The right wall of a drawer box, 430 long from front to back, ties the box together and carries it on a ball slide. The front and back walls are 16 thick and 140 high, flush with its ends; each has a tongue along its inner face, 7.8 thick and 4.5 long, over the full height. A 6 mm floor sheet lies 13 above the lower edge and reaches 4.5 into the wall. Outside, the slide's member is fixed at mid-height by 3.5 mm screws at 37, 165 and 293 from the front end, which enter 11.8 mm. Fully drawn out, the loaded drawer puts about 160 N up on this wall near the case's front edge and 80 N down behind; a hanging child raises that to 720 and 510 N. Make 2,000 a year.

Everything meets in the thickness here: grooves from inside, screws from outside. Oak planed to 16 mm gives both room. The grooves are 5 deep and leave 11; the screw pilots are 2.5 mm, 12.5 deep, and leave 3.5, so no point pricks the linen. The pilots lie at mid-height, well above the floor's groove, and none meets an upright one.

The upright grooves are 8 mm wide and stand 8.1 mm in from the ends. When the drawer is pulled, the front wall's tongue bears against that 8.1 mm of wood over the whole height but for the floor's groove, about 134 mm, so the joint holds by shape as well as by glue. The floor's groove, 6.2 wide, runs right through, which keeps the routing to straight passes. Whether the slide's screws hold under a hanging child is to be tested.

CAD program (CadQuery, mm):

```python
"""Right drawer side: front end at +X, lower edge at -Y, origin in the middle of the outer face."""

import cadquery as cq

DEPTH = 480
BOARD = 20
EASE = 1.5
SETBACK = 9
FIT = 0.2  # play of a glued joint
PLY = 6
FACE = SETBACK - DEPTH / 2
PILOT_D = 2.5
BOX_L, BOX_H, BOX_T = 430, 140, 16
LOCK_T, GROOVE_DEPTH, BOTTOM_Y = 8, 5, -57  # lock joints and the bottom's groove
SLIDE_SETBACK = 2
SLIDE_HOLES = (35, 163, 291)  # from its front end, in the 32 mm system
RAIL_PILOT = 12.5
BOX_Y = FACE + BOARD + BOX_L / 2
LOCK_X = BOX_L / 2 - BOX_T + (LOCK_T - FIT) / 2
SLIDE_Y = FACE + BOARD + SLIDE_SETBACK
RAIL_PILOTS = [SLIDE_Y + x - BOX_Y for x in SLIDE_HOLES]


def board(length, width, thickness, ease):
    """A planed board on z = 0, its long edges eased."""
    return (
        cq.Workplane("XY")
        .box(length, width, thickness, centered=(True, True, False))
        .edges("|X")
        .fillet(ease)
    )


def box_board(length):
    """A drawer wall, inner face up, grooved for the bottom."""
    groove = (
        cq.Workplane("XY", origin=(0, BOTTOM_Y + (PLY + FIT) / 2, BOX_T))
        .rect(length, PLY + FIT)
        .extrude(-GROOVE_DEPTH)
    )
    return board(length, BOX_H, BOX_T, EASE).cut(groove)


def drawer_side(hand):
    locks = (
        cq.Workplane("XY", origin=(0, 0, BOX_T))
        .pushPoints([(-LOCK_X, 0), (LOCK_X, 0)])
        .rect(LOCK_T, BOX_H)
        .extrude(-GROOVE_DEPTH)
    )
    pilots = (
        cq.Workplane("XY")
        .pushPoints([(hand * x, 0) for x in RAIL_PILOTS])
        .circle(PILOT_D / 2)
        .extrude(RAIL_PILOT)
    )
    return box_board(BOX_L).cut(locks).cut(pilots)


result = drawer_side(-1)
```
